We need the seal between the tub and the lid of a robotic mower's electronics box. It must keep out hose jets (IPX5) for years outdoors, and the lid must come off for service.

The tub's rim has a groove 5.4 mm wide and 2.9 mm deep, with 0.75 mm radii at its floor. Its centre line is a six-sided loop with corners at (±52.1, -356.5), (±112, -283.6) and (±112, 84.5) mm, all rounded to 24.5 mm. The lid's flange is flat and closes on the rim.

Fourteen thread-forming screws in plastic pull the lid down, up to 120 mm apart. Both flanges are thin mouldings and bow a little between screws, so the seal must be soft. It is laid in by hand; we can't dispense sealant. 30,000 a year.

The flanges give between screws, so the seal needs a deep squeeze at a low force. A round cord does that better than a flat strip, because it starts on a narrow line.

I take 4 mm. With the flanges closed it is pressed to 2.9 mm, a squeeze of 27.5%, which leaves something in hand where they bow. Its section is 12.6 mm² and the groove offers about 15.4, so it fills 82% and the rubber has somewhere to go.

The material is silicone of about 30 Shore A, which stays soft outdoors and asks little of screws in plastic. The cord is pressed as an endless loop in the groove's own shape, so there is no joint to leak and it drops in without stretching. The mould parts at the middle of the cord. The flash then lies at the sides, away from the sealing lines at top and bottom.

The part in CadQuery (millimetres):

```python
"""Lid gasket. An endless round cord along the middle of the groove; z = 0 is the groove's floor."""

import cadquery as cq

TUB_PLAN, TUB_CORNER = [(-50, -352), (50, -352), (107.5, -282), (107.5, 80), (-107.5, 80), (-107.5, -282)], 20  # inside, at the rim
GROOVE = (1.8, 7.2)
GASKET_D = 4  # round cord of 30 Shore A, squeezed by 27.5%

middle = sum(GROOVE) / 2
outline = (
    cq.Workplane("XY", origin=(0, 0, GASKET_D / 2))
    .polyline(TUB_PLAN)
    .close()
    .offset2D(middle, "intersection")
    .val()
)
path = outline.fillet2D(TUB_CORNER + middle, outline.Vertices())

gasket = (
    cq.Workplane(cq.Plane(origin=path.positionAt(0), normal=path.tangentAt(0)))
    .circle(GASKET_D / 2)
    .sweep(path)
)

result = gasket
```
